In a drone's tail, a motor controller and its fan-cooled heat sink must lift out together, and this piece joins them to the deck and passes about 20 W of heat from one to the other. With the controller's middle as datum, x pointing aft, the controller (66 x 32 mm, 62 g) lies on top and the 40 x 40 mm heat sink (32 g) hangs below; both take M3 screws at x = -25 and +25 on the centre line. The deck has an opening 42 long and 56 wide round the heat sink, with slots 10 wide that run on to x = -30 and +30 for the heat sink's screw lugs, and the fan's air must come back up beside it. The deck's M3 nuts are at x = -33 and +27, 25 to each side. A bulkhead stands at x = 47. Yearly need: 100.

Heat has to cross this piece, so it is metal and thin. Through 1.5 mm of aluminium over 40 x 40 mm the resistance is below 0.01 K/W, so 20 W costs a fraction of a degree. A flat laser-cut plate of 5052 is enough for 94 g of equipment.

The body is 80 x 42 mm. In the 56 mm wide opening that leaves 7 mm free along each side for the fan's air. To reach the deck's nuts, two strips 10 mm wide run across the plate and stick out to 30 mm from the centre line. They lie ahead of and behind the opening, so they don't block the air.

All six holes are 3.4 mm, for M3 screws. The deck holes are not centred on the controller, so the plate fits only one way round: turned about, the heat sink would foul the opening.

The part in FreeCAD (millimetres):

```python
"""Equipment tray.

x runs aft from the drone's nose, so the controller's middle lies at x = 781; the underside, which lies on the deck, is at z = 0.
"""

import FreeCAD as App
import Part
from FreeCAD import Vector

CLEAR = {2: 2.4, 2.2: 2.6, 2.5: 2.9, 3: 3.4, 4: 4.5, 5: 5.5, 6: 6.6}  # clearance holes by screw size
ESC_HOLES = 50
PUSHER_ESC_X = 781
EQUIPMENT_TRAY = (742, 822, 21, 1.5)


def holes(d, spots, depth):
    """Round holes."""
    return [Part.makeCylinder(d / 2, depth + 2, Vector(x, y, -1)) for x, y in spots]


def window(x0, x1, y0, y1, radius, height):
    """A rounded rectangle, extruded up from z = 0."""
    box = Part.makeBox(x1 - x0, y1 - y0, height, Vector(x0, y0, 0))
    upright = [e for e in box.Edges if e.BoundBox.ZLength > height / 2]
    return box.makeFillet(radius, upright)


def slot(x, y, width, height):
    """A slot along y with its end centres at -y and y."""
    r = width / 2
    outline = Part.Wire([
        Part.LineSegment(Vector(x + r, -y, 0), Vector(x + r, y, 0)).toShape(),
        Part.Arc(Vector(x + r, y, 0), Vector(x, y + r, 0), Vector(x - r, y, 0)).toShape(),
        Part.LineSegment(Vector(x - r, y, 0), Vector(x - r, -y, 0)).toShape(),
        Part.Arc(Vector(x - r, -y, 0), Vector(x, -y - r, 0), Vector(x + r, -y, 0)).toShape(),
    ])
    return Part.Face(outline).extrude(Vector(0, 0, height))


DECK_SCREWS = {
    "tray": [(x, y) for x in (748, 808) for y in (-25, 25)],
}
EQUIPMENT_SCREWS = [(PUSHER_ESC_X + way * ESC_HOLES / 2, 0) for way in (-1, 1)]

first, last, half, thickness = EQUIPMENT_TRAY
part = window(first, last, -half, half, 3, thickness)
part = part.multiFuse([slot(x, y, 10, thickness) for x, y in DECK_SCREWS["tray"][1::2]]).removeSplitter()
part = part.cut(holes(CLEAR[3], DECK_SCREWS["tray"] + EQUIPMENT_SCREWS, thickness))

result = part
Part.show(result)
```
